On top of a robot's curved water pipe stands a spray head with its solenoid valve, and this part connects them to the pipe. The pipe is 304, 88.9 mm outside with a 5 mm wall, and has a 24 mm hole. The valve has a G1/2 female thread 15 mm deep and a 12 mm waterway, and its lower face must stand 67 mm from the pipe's axis. Valve and head rise 230 mm above that face. Allow for 10 bar, and for a man leaning on the top with 200 N. Yearly need: 100.

A man's 200 N at the top matters more than the water does. It puts about 46 N m on the thread's relief, the thinnest place. That neck is 18 mm outside and 13 mm inside, and sees about 110 MPa, which 304 stands.

The piece is turned from bar and welded into the pipe. Its 23.9 mm shank fits the 24 mm hole and stops 40 mm from the pipe's axis, half a millimetre short of the waterway, so it doesn't disturb the main stream. Outside the pipe, 22 mm of shank leaves room for the weld and a spanner on the valve.

The valve seats on the shank's shoulder at 67 mm. Relief and thread together are 14 mm long, so they don't touch the bottom of the 15 mm socket. The 13 mm bore is slightly wider than the valve's own.

The model, in FreeCAD:

```python
"""Spray nipple."""

import FreeCAD as App
import Part
from FreeCAD import Vector

EDGE = 0.5  # lead-in chamfer on turned ends, shoulders and bores
G_HALF = 20.96  # G1/2 pipe thread

start = 40
shoulder = start + 27
thread_start = shoulder + 3
end = thread_start + 11

r_body = 23.9 / 2
r_neck = 18 / 2
r_thread = G_HALF / 2
r_bore = 13 / 2

# (r, z) up the outside, then down the bore
outside = [
    (r_body - EDGE, start),
    (r_body, start + EDGE),
    (r_body, shoulder - EDGE),
    (r_body - EDGE, shoulder),
    (r_neck, shoulder),
    (r_neck, thread_start),
    (r_thread - EDGE, thread_start),
    (r_thread, thread_start + EDGE),
    (r_thread, end - EDGE),
    (r_thread - EDGE, end),
]
bore = [
    (r_bore + EDGE, end),
    (r_bore, end - EDGE),
    (r_bore, start + EDGE),
    (r_bore + EDGE, start),
]

points = [Vector(r, 0, z) for r, z in outside + bore]
half_section = Part.Face(Part.makePolygon(points + points[:1]))
piece = half_section.revolve(Vector(0, 0, 0), Vector(0, 0, 1), 360)

result = piece
Part.show(result)
```
